A drone's nose hatch needs something to rest on and screw into, since the pod's skin is only 1.2 mm thick and curves both ways. The seam runs on the centre line from y −338 to −155 (x left, y aft, from the aircraft's centre), and through x ±58 at y −245, with corners at x ±34, y −323, rounded to 30 mm, and at x ±66, y −161, rounded to 24 mm; four M2.5 screws enter square to the skin at x ±56, y −176 and x ±34, y −308, and the hatch has a finger-nail notch 20 mm wide in its rear edge that reaches forward to y −162. Suction pulls on the hatch with about 3 N, it is opened for service many times, and 150 aircraft a year take one each.

I make this a closed strip, bonded inside the skin and reaching 6 mm to both sides of the seam: the outer half takes the adhesive and the inner half carries the hatch. It must match the skin's curve all the way round, so it is sintered in PA12, with no tool and no bending. It stays unpainted for bonding.

The strip is 3 mm thick, too little for a 5 mm insert. At each screw it widens into a 6 mm radius ear with a 7.6 mm boss below, bored 3.5 mm for a brass M2.5 insert, because threads cut in nylon would wear with repeated opening.

Under the notch the strip would stop a finger nail. A dip of 16 × 10 mm, about half the strip's thickness deep, lets the nail get under the hatch, and a wider ear round it makes up for the material removed.

CAD program (CadQuery, mm):

```python
"""Nose ledge."""

import cadquery as cq

GLUE = 0.15
SEAM = 0.1
SIDES = (1, -1)                        # left and right
ROOT_X, ROOT_LE, ROOT_CHORD = 185, -116, 235
CHORD_STEPS = (0, 0, 5, 15, 30, 47, 64, 79, 90, 97, 100)
FOIL = (1.1, 3.0, 4.6, 5.4, 4.8, 3.5, 1.8, 0.5, 0.1)
POD_ROWS = [
    (0, -364, 274, 15, (-8, 9, 34, 54, 55, 49, 35, 24, 33)),
    (16, -358, 268, 15, (-8, 10, 34, 53, 55, 49, 36, 23, 31)),
    (32, -341, 231, 15, (-7, 10, 33, 51, 52, 48, 37, 21, 16)),
    (48, -314, 203, 14, (-5, 12, 33, 48, 48, 45, 34, 18, 7)),
    (62, -278, 185, 11, (-2, 15, 33, 43, 42, 39, 25, 11, 4)),
    (75, -235, 170, 8, (-1, 14, 28, 34, 34, 29, 15, 6, 2)),
    (90, -191, 154, 4, (0, 9, 20, 25, 24, 18, 9, 4, 1)),
    (108, -161, 138, 2, (2, 8, 15, 17, 16, 11, 6, 3, 1)),
    (132, -137, 121, 0, (3, 7, 12, 13, 12, 9, 5, 2, 1))]
BLEND_END = (166, -122, 238)  # x, leading edge and chord where the blend has become the wing's section
LEDGE, LEDGE_THICK = 6, 3     # under each hatch, to both sides of its seam
NAIL_NOTCH, NAIL_Y = (20, 7), -155
NOSE_HATCH_SCREWS = [(s * x, y) for x, y in ((56, -176), (34, -308)) for s in SIDES]


def fair(points, t):
    """The point at t (0 to 1) on the cubic B-spline over these control points."""
    n = len(points)
    knots = [min(max((i - 3) / (n - 3), 0), 1) for i in range(n + 4)]
    k = min(max(int(t * (n - 3)), 0), n - 4)
    run = list(points[k:k + 4])
    for r in (1, 2, 3):
        for j in range(3, r - 1, -1):
            a = (t - knots[j + k]) / (knots[j + k + 4 - r] - knots[j + k])
            run[j] = tuple(p + (q - p) * a for p, q in zip(run[j - 1], run[j]))
    return run[3]


def row(x, le, te, droop, heights):
    """Control points of the upper half of the section at x."""
    return [(x, le + (te - le) * s / 100, z + SEAM) for s, z in zip(CHORD_STEPS, (-droop, *heights, 0))]


def foil_row(x, le, chord):
    return row(x, le, le + chord, 0, [h * chord / 100 for h in FOIL])


HALF = [row(*r) for r in POD_ROWS] + [foil_row(*BLEND_END), foil_row(ROOT_X, ROOT_LE, ROOT_CHORD)]
POD_COLUMNS = list(zip(*([[(-x, y, z) for x, y, z in r] for r in HALF[:0:-1]] + HALF)))


def pod(u):
    """The pod's section at u, which runs from the right wing root (0) to the left one (1)."""
    return [fair(column, u) for column in POD_COLUMNS]


def on_skin(u, v, out):
    """A point that lies `out` outside the skin's inner face; v runs from the leading edge (0) to the trailing edge (1)."""
    at = lambda u, v: cq.Vector(*fair(pod(u), v))
    normal = (at(u + 1e-4, v) - at(u - 1e-4, v)).cross(at(u, v + 1e-4) - at(u, v - 1e-4))
    flat = not 0 < u < 1
    return at(u, v) + cq.Vector(0 if flat else normal.x, normal.y, normal.z).normalized() * out


def solve(rising, value):
    low, high = 0.0, 1.0
    for _ in range(30):
        low, high = ((low + high) / 2, high) if rising((low + high) / 2) < value else (low, (low + high) / 2)
    return low


def seat(x, y, out):
    """The plane that touches the skin over x, y; its z points outward."""
    u = solve(lambda u: pod(u)[0][0], x)
    v = solve(lambda v: fair(pod(u), v)[1], y)
    normal = on_skin(u, v, 1) - on_skin(u, v, 0)
    return cq.Plane(on_skin(u, v, out), cq.Vector(0, 1, 0).cross(normal), normal)


def curve(u, out, first=0.0, last=1.0):
    at = lambda k: on_skin(u, first + (last - first) * k / 24, out)
    return cq.Edge.makeSpline(
        [at(k) for k in range(25)],
        tangents=[(at(k + 0.01) - at(k - 0.01)) * 50 for k in (0, 24)],
        parameters=list(range(25)),
        scale=False,
    )


def stations():
    half = [k / 36 for k in (0, 0.25, 0.6, 1, 1.5, *range(2, 18))]
    return [*half, 0.5, *(1 - u for u in half[::-1])]


def closed(a, b):
    """Two curves that run the same way, joined at both ends."""
    return cq.Wire.assembleEdges([
        a,
        cq.Edge.makeLine(a.endPoint(), b.endPoint()),
        b,
        cq.Edge.makeLine(b.startPoint(), a.startPoint()),
    ])


def lining(thick):
    """A layer on the inside of the pod's upper skin."""
    sections = [closed(*(curve(u, out, 0.06, 0.87) for out in (-GLUE, -GLUE - thick))) for u in stations()[8:-8]]
    return cq.Workplane(obj=cq.Solid.makeLoft(sections))


def hatch_outline(grow):
    """The seam round the nose hatch, in plan."""
    front, corners, side, back, radii = -338, ((34, -323), (66, -161)), (58, -245), -155, (30, 24)
    across = lambda p: (-p[0], p[1])
    outline = (
        cq.Sketch()
        .arc(across(corners[0]), (0, front), corners[0])
        .arc(corners[0], side, corners[1])
        .arc(corners[1], (0, back), across(corners[1]))
        .arc(across(corners[1]), across(side), across(corners[0]))
        .assemble()
        .vertices("<Y").fillet(radii[0])
        .reset()
        .vertices(">Y").fillet(radii[1])
        .reset()
    )
    return cq.Workplane("XY").add(outline.wires().val()).toPending().offset2D(grow)


def ledge(*ears):
    """The strip that is bonded inside the shell and carries a hatch."""
    strip = hatch_outline(LEDGE).extrude(80, both=True).cut(hatch_outline(-LEDGE).extrude(80, both=True))
    for x, y, radius in ears:
        strip = strip.union(cq.Workplane("XY").center(x, y).circle(radius).extrude(80, both=True))
    return strip.intersect(lining(LEDGE_THICK))


def screwed_ledge(screws, *ears):
    frame = ledge(*((*at, 6) for at in screws), *ears)
    seats = [seat(*at, -1) for at in screws]
    for plane in seats:
        frame = frame.union(cq.Workplane(plane).circle(3.8).extrude(-5.5))
    for plane in seats:
        frame = frame.cut(cq.Workplane(plane).circle(3.5 / 2).extrude(7, both=True))
    return frame


frame = screwed_ledge(NOSE_HATCH_SCREWS, (0, NAIL_Y - 4, 11))
dip = (  # a dip lets a finger nail under the hatch
    cq.Workplane(seat(0, NAIL_Y - NAIL_NOTCH[1] + 1, -LEDGE_THICK / 2))
    .slot2D(NAIL_NOTCH[0] - 4, 10)
    .extrude(LEDGE_THICK)
)

result = frame.cut(dip)
```
